- Closes the front of a small walking robot's cube-shaped, faceted body. 40 a year.
- Datum: x from the middle, y rearwards from the body's centre, z above the floor, in mm.
- Frame: M3 threads at (±71, −80) in a plate whose underside is at z 342, and at (±70, −63) in one whose top is at z 501.
- The neighbouring covers begin at y −46, 184 wide, with their top at z 520.
- A front panel, 107.4 × 97.9, sits in the face between z 353 and 451.5. It is screwed on from inside with M3 at x ±60, z 362 and 443, on seats at y −93.5.
- Rubber corner bumpers rest on flats at x ±86 and on the slanted faces ahead of them, which run from (±86, −66) to (±70, −100). Each has a hub 10 across that ends at x ±80, y −74, z 420, on an M3 thread. Two 4 mm pegs at y −61, z 354 and 486, have barbs 5.5 across, 2.5 behind the flat.
- A metal pad 60 wide rises through the floor from y −50 rearwards. It stands on a plate 100 wide, which lies under the floor from y −80 rearwards with its top at z 328.5.
- Indoors. Takes bumps at walking pace.

The shell carries only itself, the panel and the bumpers, so a thin skin will do. At 40 a year I print it in resin and paint it.

The wall is 2.5 mm, which is also the length of the bumper pegs' necks. Their barbs are pulled through 4.3 mm holes and grip behind the wall.

Four posts, 9.5 mm across, run from the skin to the frame's plates. The screws clamp post on metal and do not bend the skin. The panel's four seats and the two bumper seats take brass M3 inserts, since threads in resin would wear. Each bumper hub enters a 10.6 mm bore, so a sideways knock goes into the boss and not into the screw.

The window is 108 × 98.5 mm, 0.3 mm clear of the panel all round. The floor is notched 61 mm wide for the pad. A shallow recess above the face and two pinholes on each of its upright edges complete the front.

The part in FreeCAD (millimetres):

```python
"""Front shell."""

import FreeCAD as App
import Part
from FreeCAD import Vector

X, Y, Z = Vector(1, 0, 0), Vector(0, 1, 0), Vector(0, 0, 1)
SIDES = (1, -1)
SCREW_D, CLEARANCE, COUNTERBORE = 3, 3.4, 6.2
GAP = 0.3  # beside the bumper's hub, and across its pegs
PAD_W = 60
PAD_Y = (-50, 62)
TOP_Z, BELLY_Z, SKIRT_Z, WALL = 520, 329, 322, 2.5
FRONT_Y, REAR_Y, SIDE_X, BAND_X = -100, 96, 92, 86
FACE_X, FACE_Z, FACE_CORNER = 70, (337, 467), 12
BROW_Y, BAND_Y, FRONT_SEAM, REAR_SEAM = -62, -66, -46, 74
TOP_X, SHOULDER_Z, FLANK_Z, SKIRT_X, REAR_CORNER, REAR_CHAMFER = 72, 498, 347, 73, 14, 21
BELLY_X, BELLY_Y = 53, -28  # the skirts stand outside this x and ahead of this y
BROW_MARK, DOTS_Z, DOT_D = (10, 9, 0.6), (390, 440), 1.2  # two pinholes on each edge of the face
WINDOW_W, WINDOW_Z, WINDOW_R = 108, (353, 451.5), 5
FASCIA_SCREWS = [(x, z) for x in (-60, 60) for z in (362, 443)]
FASCIA_SEAT = -93.5
BUMPER_Z = 420
BUMPER_SCREW_Y, BUMPER_SEAT_X, BUMPER_PEG = -74, 88, (-61, 66, 4)  # peg: y, height from the middle, diameter
BUMPER_BOSS_D = 10
BUMPER_SPACER = (3.2, 6, 8)
BASE_Z = 342
PLATE = 3
POST = 75
DECK_Z = BASE_Z + PLATE + POST
LID_Z = DECK_Z + PLATE + POST
FRONT_TOP_SCREWS, FRONT_LOW_SCREWS = [(-70, -63), (70, -63)], [(-71, -80), (71, -80)]
TOP_SEAT = 514
LOW_SEAT = 335
SHELL_BOSS_D = 9.5


def span(size, middle=0):
    return (middle - size / 2, middle + size / 2)


def block(xs, ys, zs):
    return Part.makeBox(xs[1] - xs[0], ys[1] - ys[0], zs[1] - zs[0], Vector(xs[0], ys[0], zs[0]))


def rounded_block(xs, ys, zs, radius, along):
    """A block with its four edges along one axis rounded."""
    box = block(xs, ys, zs)
    edges = [e for e in box.Edges
             if (e.Vertexes[1].Point - e.Vertexes[0].Point).cross(along).Length < 1e-6]
    return box.makeFillet(radius, edges)


def barrel(start, way, d, length):
    return Part.makeCylinder(d / 2, length, start, way)


def prism(points, way):
    return Part.Face(Part.makePolygon(points + points[:1])).extrude(way)


def facet(a, b, c):
    """The plane through three points of the body's left side, facing outward."""
    a, b, c = Vector(*a), Vector(*b), Vector(*c)
    normal = (b - a).cross(c - a).normalize()
    return a, normal if normal.dot(a - Vector(0, 0, BUMPER_Z)) > 0 else -normal


def bevel(a, b, along):
    return facet(a, b, Vector(*a) + along)


ALL_ROUND = [
    (Vector(0, 0, TOP_Z), Z),
    (Vector(0, 0, SKIRT_Z), -Z),
    bevel((TOP_X, 0, TOP_Z), (SIDE_X, 0, SHOULDER_Z), Y),
    bevel((SKIRT_X, 0, SKIRT_Z), (SIDE_X, 0, FLANK_Z), Y),
]
FRONT_FACETS = [
    (Vector(0, FRONT_Y, 0), -Y),
    (Vector(BAND_X, 0, 0), X),
    bevel((0, FRONT_Y, FACE_Z[1]), (0, BROW_Y, TOP_Z), X),
    bevel((0, FRONT_Y, FACE_Z[0]), (0, FRONT_Y + 15, SKIRT_Z), X),
    bevel((FACE_X, FRONT_Y, 0), (BAND_X, BAND_Y, 0), Z),
    facet((FACE_X - FACE_CORNER, FRONT_Y, FACE_Z[1]),
          (FACE_X, FRONT_Y, FACE_Z[1] - FACE_CORNER + 2),
          (BAND_X, BAND_Y, SHOULDER_Z + 5)),
    facet((FACE_X - FACE_CORNER, FRONT_Y, FACE_Z[0]),
          (FACE_X, FRONT_Y, FACE_Z[0] + FACE_CORNER - 1),
          (BAND_X - 2, BAND_Y - 8, FLANK_Z - 8)),
]
REAR_FACETS = [
    (Vector(0, REAR_Y, 0), Y),
    (Vector(SIDE_X, 0, 0), X),
    (Vector(SIDE_X, FRONT_SEAM, 0), (X - Y).normalize()),
    bevel((SIDE_X, REAR_Y - REAR_CORNER, 0), (SIDE_X - REAR_CORNER, REAR_Y, 0), Z),
    bevel((0, REAR_Y, TOP_Z - REAR_CHAMFER), (0, REAR_Y - REAR_CHAMFER, TOP_Z), X),
    bevel((0, REAR_Y, FLANK_Z), (0, REAR_Y - FLANK_Z + BELLY_Z, BELLY_Z), X),
    (Vector(SIDE_X, REAR_SEAM + 1, SHOULDER_Z), (X + Y + Z).normalize()),
    (Vector(SIDE_X, REAR_SEAM + 1, FLANK_Z), (X + Y - Z).normalize()),
]


def cut_gem(facets, inset, ys):
    gem = block((0, 2 * SIDE_X), ys, (0, 2 * TOP_Z))
    for point, normal in ALL_ROUND + facets:
        outside = block(span(4000), span(4000), (0, 2000))
        outside.Placement = App.Placement(point - normal * inset, App.Rotation(Z, normal))
        gem = gem.cut(outside)
    return gem.fuse(gem.mirror(Vector(0, 0, 0), X)).removeSplitter()


def body_skin(inset):
    """The faceted cube, or the room inside its wall."""
    rise, belly = BELLY_Z - SKIRT_Z, BELLY_Z + inset
    skin = cut_gem(FRONT_FACETS, inset, (2 * FRONT_Y, 0))
    skin = skin.fuse(cut_gem(REAR_FACETS, inset, (FRONT_SEAM - 10, 2 * REAR_Y))).removeSplitter()
    low_x, high_x = BELLY_X + 2 * rise + inset / 2, BELLY_X + inset / 2
    skin = skin.cut(prism([
        Vector(low_x, -2 * REAR_Y, belly - 2 * rise),
        Vector(high_x, -2 * REAR_Y, belly),
        Vector(-high_x, -2 * REAR_Y, belly),
        Vector(-low_x, -2 * REAR_Y, belly - 2 * rise),
    ], Y * (4 * REAR_Y)))
    skin = skin.cut(prism([
        Vector(-2 * SIDE_X, BELLY_Y - 4 * rise - inset / 2, belly - 2 * rise),
        Vector(-2 * SIDE_X, BELLY_Y - inset / 2, belly),
        Vector(-2 * SIDE_X, 2 * REAR_Y, belly),
        Vector(-2 * SIDE_X, 2 * REAR_Y, belly - 2 * rise),
    ], X * (4 * SIDE_X)))
    return skin.removeSplitter()


# each hole: seat, way, depth, and the counterbore's length for the shell's screws
FRONT_SHELL_HOLES = [(Vector(x, y, TOP_SEAT), -Z, TOP_SEAT - LID_Z - PLATE, 12) for x, y in FRONT_TOP_SCREWS]
FRONT_SHELL_HOLES += [(Vector(x, y, LOW_SEAT), Z, BASE_Z - LOW_SEAT, 15) for x, y in FRONT_LOW_SCREWS]
FASCIA_INSERTS = [(Vector(x, FASCIA_SEAT, z), -Y, 5) for x, z in FASCIA_SCREWS]
BUMPER_LAND = BUMPER_SEAT_X - BUMPER_SPACER[2]
BUMPER_INSERTS = [(Vector(s * BUMPER_LAND, BUMPER_SCREW_Y, BUMPER_Z), X * -s, 9) for s in SIDES]

skin = body_skin(0)
shell = skin.cut(body_skin(WALL))
shell = shell.common(block(span(4 * SIDE_X), (FRONT_Y, FRONT_SEAM - 0.1), (0, 2 * TOP_Z)))

# Posts from the frame's plates out to the skin.
posts = [barrel(at + way * depth, -way, SHELL_BOSS_D, 25) for at, way, depth, sink in FRONT_SHELL_HOLES]
posts += [barrel(at, way, 8.5, 6) for at, way, depth in FASCIA_INSERTS]
posts += [barrel(at + way * 7, -way, BUMPER_BOSS_D + 2 * WALL, 15) for at, way, depth in BUMPER_INSERTS]
for post in posts:
    shell = shell.fuse(post)
shell = shell.removeSplitter().common(skin).removeSplitter()

window = rounded_block(span(WINDOW_W), (FRONT_Y, FRONT_Y + WALL), WINDOW_Z, WINDOW_R, Y)
brow = rounded_block(span(BROW_MARK[0]), (0.5, BROW_MARK[1]), (-BROW_MARK[2], 0), 0.5, Z)
brow = brow.transformed(App.Placement(Vector(0, FRONT_Y, FACE_Z[1]), App.Rotation(Z, FRONT_FACETS[2][1])).toMatrix())
pad_window = rounded_block(span(PAD_W + 1), (PAD_Y[0] - 0.5, PAD_Y[1] + 0.5), (SKIRT_Z, BASE_Z), 5.5, Z)

tools = [window, brow, pad_window]
for s, (at, way, depth) in zip(SIDES, BUMPER_INSERTS):
    tools.append(barrel(at, -way, BUMPER_BOSS_D + 2 * GAP, 10))
    for z in DOTS_Z:
        tools.append(barrel(Vector(s * FACE_X, FRONT_Y - 1, z), Y, DOT_D, 2.2))
    for up in SIDES:
        peg = Vector(s * BAND_X, BUMPER_PEG[0], BUMPER_Z + up * BUMPER_PEG[1])
        tools.append(barrel(peg, X * -s, BUMPER_PEG[2] + GAP, 2 * WALL))
for at, way, depth, sink in FRONT_SHELL_HOLES:
    tools.append(barrel(at, -way, COUNTERBORE, sink))
    tools.append(barrel(at, way, CLEARANCE, depth))
for at, way, depth in FASCIA_INSERTS + BUMPER_INSERTS:
    tools.append(barrel(at, way, SCREW_D + 1.05, depth))
for tool in tools:
    shell = shell.cut(tool)

result = shell.removeSplitter()
Part.show(result)
```
